In a prosthetic finger, a link joins the drive nut to the finger, with 16.5 mm between its pins. At the nut it turns on a 2.44 mm plastic pin, in a slot 4.3 mm wide whose floor is 3 mm behind the pin's centre. At the finger it must grip a 2.5 mm steel pin, 14 mm long, that rides in a slot of the finger. A sprung plunger pushes on that end with 5 N, and its flat face stands 2.3 mm beyond the pin's centre. The motor pulls with up to 143 N. If the finger is forced open, the plastic pin is meant to break at about 500 N, and the link must outlast it. It works greased under a glove, and 3,200 are needed a year.

The slot and the plunger settle most of the outline: 4 mm thick, with round ends of 2.3 mm radius. Brass turns quietly on the plastic pin and casts cleanly at this size, so the waisted shape comes from the wax tool and only the holes are machined.

The nut end is 2.5 mm, to run on its pin. The finger end is drilled small and reamed to 2.48 mm, so the steel pin presses in and needs no clip.

Between the pins the link narrows to 3 mm, then widens round a 3.2 mm hole. The ring there has walls of 0.7 mm and is the weakest section, 2 × 0.7 × 4 = 5.6 mm². At 500 N its mean tension is 89 MPa. The hole lies 0.4 mm off the line between the pins, so the wall nearer that line takes 301 N, or 108 MPa. Cast brass may start to stretch near 100 MPa but breaks only above 200, so the plastic pin should go first. Test pulls must confirm this, since the ring also bends.

The model, in CadQuery:

```python
"""Fuse link."""

import math
import cadquery as cq

PRESS = 0.02  # interference of press fits
PIN_PLAY = 0.1  # over the nominal 2.4 of the plastic pin, which measures 2.44 and so has 0.06 of play
LINK_LENGTH, LINK_WIDTH, LINK_EYE = 16.5, 4, 2.3
FUSE_AT, FUSE_HOLE = (LINK_LENGTH / 2, 0.4), 3.2
SHEAR_PIN = 2.4
SLOT_PIN = 2.5


def polar(r, angle):
    return r * math.cos(math.radians(angle)), r * math.sin(math.radians(angle))


def bearing_of(a, b):
    return math.degrees(math.atan2(b[1] - a[1], b[0] - a[0]))


def outline(rounds):
    """A wire like a belt drawn anticlockwise round rounds (x, y, radius; negative for a hollow)."""
    normals = [bearing_of(a, b) - math.degrees(math.acos((a[2] - b[2]) / math.dist(a[:2], b[:2])))
               for a, b in zip(rounds, rounds[1:] + rounds[:1])]
    spots = []
    for (x, y, r), before, after in zip(rounds, normals[-1:] + normals, normals):
        sweep = (after - before) % math.copysign(360, r)
        arms = [polar(r, before + sweep * k / 2) for k in range(3)]
        spots.append([(x + dx, y + dy) for dx, dy in arms])
    belt = cq.Workplane("XY").moveTo(*spots[-1][-1])
    for start, middle, end in spots:
        belt = belt.lineTo(*start).threePointArc(middle, end)
    return belt.close()


def fuse_link_casting():
    waist = LINK_LENGTH / 4
    return outline([(0, 0, LINK_EYE), (waist, -3.3, -2), (*FUSE_AT, LINK_EYE), (3 * waist, -3.3, -2), (LINK_LENGTH, 0, LINK_EYE),
                    (3 * waist, 3.7, -2), (*FUSE_AT, LINK_EYE), (waist, 3.7, -2)]).extrude(LINK_WIDTH / 2, both=True)


result = (
    fuse_link_casting()
    .faces(">Z").workplane(origin=(0, 0, 0))
    .pushPoints([(0, 0)]).hole(SHEAR_PIN + PIN_PLAY)
    .pushPoints([(LINK_LENGTH, 0)]).hole(SLOT_PIN - PRESS)
    .pushPoints([FUSE_AT]).hole(FUSE_HOLE)
)
```
